Please design the front half of one runway's skin for a drive-on vehicle lift. Datum: x = 0 at the butt joint with the rear half, y = 0 on the deck's centreline, z = 0 at the underside.

- It must end short of a cross beam at x = 2,425. Our press brake takes 2,500 mm.
- Decks 490 mm wide lie on it at z = 135, beside a 40 mm kerb tube centred at y = 276.
- Deck ribs drop 20 x 6 mm pegs into it at y = ±170, x = 1,288, 1,452, 1,801, 1,965 and 2,280.
- A rolling jack runs beside the wall at y = 300, on a surface at z = 5. Its wheels run 36 mm from that wall, on axles whose underside is at z = 38; their brackets hang down to z = 5, 70 mm from the wall. Under load, a foot 240 mm long lands 6 to 21 mm from it with 13.3 kN. The jack's arm passes over at z = 40.
- Hoses enter the outer side at x = 2,000, z = 70, through a grommet for a 40 mm hole.
- Two 5 mm webs are welded under the top at y = ±132.5. A 5 mm flat bar, its underside at z = 13, is welded from the web on the jack's side to the inner wall, and closes a box against the jack's twist.

Wheels bring 16 kN. Wet, salty tyres; 300 a year.

One folded sheet can be deck support, side walls and jack track together, which saves a long weld between wall and track. I use 5 mm S355, laser-cut, given five bends of 8 mm inside radius and painted after welding. At 2,424 mm it fits the brake and clears the beam by 1 mm.

The top runs from y = -255 to 300, so it carries both decks and kerb. The outer wall ends in a 45 mm inward lip that stiffens its free edge. The inner wall turns outward into a 68 mm track with a 35 mm upstand, 5 mm below the jack's arm and 3 mm below its wheel axles. The upstand clears the wheel brackets by 2 mm.

The jack's foot acts 13.5 mm from the wall on average. Over its 240 mm length the track floor sees 13,250 x 13.5 / 1,000 = 179 MPa, about half of yield. The skin alone is an open section and would twist under the jack; the box that the web and flat bar close takes that, so they must be welded in before the track is loaded.

Ten 22 mm holes take the pegs, whose diagonal is 20.9 mm. One 40 mm hole takes the grommet.

The part in CadQuery (millimetres):

```python
"""Near front runway."""

import cadquery as cq

BEND_R = {4: 4, 5: 8, 6: 8}  # inside radius for each thickness
RUN_L, RUN_W, RUN_H, RUN_T, RUN_LIP, NEAR_INNER = 2424, 510, 135, 5, 45, 300  # two lengths butt-welded
RAIL_W = 68
RAIL_H = 35
HOSE_EXIT = (2000, 70)
GROMMET_D = 40
LONG_DECK = (-535, 1117)
FRONT_DECK = (2136, 2424)
RIB_X = (-2226, -704, 1288, 1452, 2280)
RIB_PEG = 170
POCKET = LONG_DECK[1] + FRONT_DECK[0]  # turnplate and filler change places, from x to POCKET - x, to suit the wheelbase
BOTH = (-1, 1)

t, outer, inner = RUN_T, -RUN_W / 2, NEAR_INNER
rail = inner + RAIL_W

# Corners of the bent sheet, as (y, z)
outside_bends = [(outer, 0), (outer, RUN_H), (inner, RUN_H), (inner - t, 0), (rail, 0)]
inside_bends = [(outer + t, t), (outer + t, RUN_H - t), (inner - t, RUN_H - t), (inner, t), (rail - t, t)]
section = [
    (outer + RUN_LIP, 0),
    *outside_bends[:3],
    *inside_bends[3:],
    (rail - t, RAIL_H),
    (rail, RAIL_H),
    *reversed(outside_bends[3:]),
    *reversed(inside_bends[:3]),
    (outer + RUN_LIP, t),
]


def along_x_at(corners):
    """Picks the edges that run along x through the given (y, z) corners."""
    return lambda e: any(abs(e.Center().y - y) < 0.01 and abs(e.Center().z - z) < 0.01 for y, z in corners)


runway = (
    cq.Workplane("YZ")
    .polyline(section)
    .close()
    .extrude(RUN_L)
    .edges("|X")
    .filter(along_x_at(inside_bends))
    .fillet(BEND_R[t])
    .edges("|X")
    .filter(along_x_at(outside_bends))
    .fillet(BEND_R[t] + t)
)

rib_holes = (
    cq.Workplane("XY", origin=(0, 0, RUN_H))
    .pushPoints([(x, s * RIB_PEG) for x in (*RIB_X, POCKET - RIB_X[2], POCKET - RIB_X[3]) if x > 0 for s in BOTH])
    .circle(22 / 2)
    .extrude(-RUN_T)
)
hose_hole = (
    cq.Workplane("XZ", origin=(0, outer, 0))
    .center(*HOSE_EXIT)
    .circle(GROMMET_D / 2)
    .extrude(-RUN_T)
)

result = runway.cut(rib_holes).cut(hose_hole)
```
